**Background:** A transformer's three 400 V windings meet in a horizontal star bar. The neutral bushing's flexible connector begins higher up, at the level of the phase connectors, so that all four connectors can be alike. One conductor joins the two levels.

**Interfaces** (mm; origin at the star bar's lap centre, on its front face; z up, y forward)

- Star bar: 63.5 high, bolted with two M12 at x = ±16, z = 0.
- Connector: 63.5 wide, on the conductor's front, with two M12 at x = ±16, z = 95.
- A phase bar passes behind the upper lap. Its front is at y = −28.6, and the upper bolts' nuts need the space between.

**Duty**

- 1,443 A, at no more than 2.5 A/mm² in the full section.
- Mineral oil up to 100 °C.
- 300 a year.

The two laps lie one above the other in parallel planes, so this is a short upright piece of flat busbar, sawn and drilled. Copper 63.5 × 9.525 mm carries 1,443 / 605 = 2.4 A/mm² and matches the width of both laps. With 95 mm between lap centres and half a width beyond each, it is 158.5 mm long.

Its holes are 13.5 mm and lie side by side across the bar, because the star bar and the connector both have theirs in a horizontal row. That leaves 63.5 − 27 = 36.5 mm of copper between and beside them, or 4.2 A/mm² if all the current passed there. The pinch is only a hole's width long, and the lapped conductor shares the current, so I accept it.

The bar stays flat on the star bar's front plane. This keeps the full 28.6 mm behind the upper lap for nuts and bolt ends, clear of the phase bar. The surfaces are tinned for the joints.

CAD program (OpenSCAD, mm):

```openscad
// Neutral riser. Its back lies on y = 0 and its front faces -y: here y points backward, opposite to the brief's.

$fn = 96;

BAR_W = 63.5;
BAR_T = 9.525;
BAR_HOLE = 13.5;  // M12 clearance, ISO 273, medium
BAR_HOLE_PITCH = 32;
LINK_Z = 1105;
STAR_Z = 1010;
eps = 0.01;

// Two M12 clearance holes at each lap (x, z).
module lap_holes(laps) {
    for (lap = laps, side = [-1, 1])
        translate([lap[0] + side * BAR_HOLE_PITCH / 2, lap[1]])
            circle(d = BAR_HOLE);
}

laps = [[0, 0], [0, LINK_Z - STAR_Z]];

xs = [for (lap = laps) lap[0]];
zs = [for (lap = laps) lap[1]];

rotate([90, 0, 0])
    difference() {
        translate([min(xs) - BAR_W / 2, min(zs) - BAR_W / 2, 0])
            cube([max(xs) - min(xs) + BAR_W, max(zs) - min(zs) + BAR_W, BAR_T]);
        translate([0, 0, -eps])
            linear_extrude(BAR_T + 2 * eps)
                lap_holes(laps);
    }
```
